The rear of a robot's base opens for its battery. This panel closes the opening and carries the charging contacts. Heights are above the floor; sideways sizes are from the robot's middle.

- Base wall: 2.7 mm thick, leaning inward by 4° as it rises, and 210 mm behind the wheel axis at 336 mm. Below 128 mm it stands 22 mm farther out, blending in up to 164 mm. The panel continues this surface.
- Opening: 265 mm wide, from the base's lower edge at 41 mm up to 324.5 mm; upper corners 36.5 mm radius.
- It carries:
  - a flap, 187 × 60 mm with 14 mm corners, at 266 mm
  - a 22 mm push button at 197 mm
  - two 6.4 mm lenses at 95 mm, 14 mm to each side
  - two strips, live only in the dock, at 70 and 119 mm, each on M4 studs 70 mm to each side.
- The chassis edge backs it at 45 to 50 mm when docking.
- It is held from behind, without screw holes of its own: two ribs, cemented to its back 120 mm to each side, hook into the chassis at the foot, and a box, bonded behind the flap's opening, is screwed to two steel stays.
- Wiped with disinfectant; 500 a year.

The panel has to match the wall round it, so it takes the same surface and the same 2.7 mm thickness. It is vacuum formed in ABS, flame-retardant because live charging strips sit on it. The step of 22 mm blends over 36 mm of height and nowhere stands steeper than about 41° to the panel, so it comes off a low tool freely.

The outline is routed after forming: 262 mm wide with 35 mm upper corners, which leaves an even 1.5 mm seam. It runs down to the base's lower edge, so there is no seam below the strips. The flap's opening, 190 × 63 mm, has the same seam.

The other holes are drilled in a jig: 22.5 mm for the button, 7 mm for the lenses and 5 mm for the M4 studs, with play for the formed sheet's tolerance. Docking pushes the panel's foot back against the chassis edge.

CAD program (CadQuery, mm):

```python
"""Hatch. Its origin lies on its face, in the middle of the upper edge."""

import math
import cadquery as cq


def sin(angle):
    return math.sin(math.radians(angle))


def cos(angle):
    return math.cos(math.radians(angle))


def tan(angle):
    return math.tan(math.radians(angle))


def pair(x, y=0, at=(0, 0)):
    """Two points, opposite each other about a centre."""
    return [(at[0] - x, at[1] - y), (at[0] + x, at[1] + y)]


M4_WIDE = 5
PANEL_HOLE = 22.5
SKIRT_Z = 41
BASE_TOP = 336
BASE_HALF_W, BASE_HALF_L, BASE_R = 235, 210, 55  # at the top
SIDE_LEAN, END_LEAN = 3, 4
BASE_WALL = 2.7  # as formed
BULGE, BULGE_Z, BULGE_X = 22, (128, 164), (100, 134)  # room for the castors: how far, and where it fades
BULGE_ROUND, BULGE_CORNER = 13, 20  # how much rounder it is in plan, and how far its inner flank draws back at the shoulder
SWELL = 4.5  # the swelling of each side
HATCH_W, HATCH_TOP, HATCH_R, SEAM = 262, 323, 35, 1.5
FLAP_Z = 266
FLAP_W = 187
FLAP_H = 60
FLAP_R = 14
BUTTON_Z = 197
STRIP_Z = (70, 119)
STRIP_STUDS = pair(70)
DOCK_EYE_Z, DOCK_EYES, DOCK_EYE_D = 95, pair(14), 7


def end_face(z, way, proud=0):
    """The base's front (way -1) or rear (way 1) at height z: Z out of the shell, Y up."""
    y = BASE_HALF_L + (BASE_TOP - z) * tan(END_LEAN) + proud
    return cq.Plane(origin=(0, way * y, z), xDir=(-way, 0, 0), normal=(0, way * cos(END_LEAN), sin(END_LEAN)))


FLAP_FACE, BUTTON_FACE, DOCK_FACE = end_face(FLAP_Z, 1), end_face(BUTTON_Z, 1), end_face(DOCK_EYE_Z, 1, BULGE)
STRIP_FACES = [end_face(z, 1, BULGE) for z in STRIP_Z]

SLOPE_SHIFT = 0.4  # of a wall: the inner face slopes so much sooner, which keeps the wall even


def fade(z, span):
    """1 below the span, 0 above it, and a smooth step between."""
    t = min(max((span[1] - z) / (span[1] - span[0]), 0), 1)
    return t * t * (3 - 2 * t)


def base_plan(z, wall):
    """The base's outline at height z, a wall's thickness in from the skin."""
    w = BASE_HALF_W + (BASE_TOP - z) * tan(SIDE_LEAN) - wall
    front = BASE_HALF_L + (BASE_TOP - z) * tan(END_LEAN) - wall
    full = fade(z + SLOPE_SHIFT * wall, BULGE_Z)
    end = front + BULGE * full
    swell = w + 1.6 * SWELL
    r = w - BASE_HALF_W + BASE_R + BULGE_ROUND * full
    x0, x1 = (x + SLOPE_SHIFT * wall + BULGE_CORNER * (1 - full) for x in BULGE_X)
    third, run = (x1 - x0) / 3, end - r
    q = r * (1 - math.sqrt(0.5))  # from a corner's sides to the middle of its arc
    return (
        cq.Workplane("XY", origin=(0, 0, z))
        .moveTo(x0, -front)
        .bezier([(x0 + third, -front), (x1 - third, -end), (x1, -end)], includeCurrent=True)
        .lineTo(w - r, -end)
        .threePointArc((w - q, q - end), (w, -run))
        .bezier([(w, -0.75 * run), (swell, -0.75 * run), (swell, 0.75 * run), (w, 0.75 * run), (w, run)], includeCurrent=True)
        .threePointArc((w - q, end - q), (w - r, end))
        .lineTo(r - w, end)
        .threePointArc((q - w, end - q), (-w, run))
        .bezier([(-w, 0.75 * run), (-swell, 0.75 * run), (-swell, -0.75 * run), (-w, -0.75 * run), (-w, -run)], includeCurrent=True)
        .threePointArc((q - w, q - end), (r - w, -end))
        .lineTo(-x1, -end)
        .bezier([(third - x1, -end), (-x0 - third, -front), (-x0, -front)], includeCurrent=True)
        .close()
        .val()
    )


def steps(a, b, count):
    return [a + (b - a) * k / count for k in range(count + 1)]


def base_body(wall=0.0, bottom=SKIRT_Z):
    shoulder = [z - SLOPE_SHIFT * wall for z in BULGE_Z]
    lower, middle, upper = (
        cq.Workplane(obj=cq.Solid.makeLoft([base_plan(z, wall) for z in band]))
        for band in ((bottom, shoulder[0]), steps(*shoulder, 6), (shoulder[1], BASE_TOP - wall))
    )
    return lower.union(middle).union(upper)


def rounded(width, height, r):
    return cq.Sketch().rect(width, height).vertices().fillet(r)


HATCH_FACE = end_face(HATCH_TOP, 1)
HATCH_HOLES = [
    (BUTTON_FACE, [(0, 0)], PANEL_HOLE),
    (DOCK_FACE, DOCK_EYES, DOCK_EYE_D),
    *[(face, STRIP_STUDS, M4_WIDE) for face in STRIP_FACES],
]

hatch = (
    cq.Workplane(HATCH_FACE)
    .center(0, -HATCH_TOP / 2)
    .placeSketch(rounded(HATCH_W, HATCH_TOP, HATCH_R))
    .extrude(40, both=True)
    .intersect(base_body())
    .cut(base_body(BASE_WALL, SKIRT_Z - 10))
)

flap_opening = (
    cq.Workplane(FLAP_FACE)
    .placeSketch(rounded(FLAP_W + 2 * SEAM, FLAP_H + 2 * SEAM, FLAP_R + SEAM))
    .extrude(10, both=True)
)
hatch = hatch.cut(flap_opening)

for face, points, d in HATCH_HOLES:
    hatch = hatch.cut(cq.Workplane(face).pushPoints(points).circle(d / 2).extrude(40, both=True))

result = cq.Workplane(obj=hatch.val().moved(cq.Location(HATCH_FACE).inverse))
```
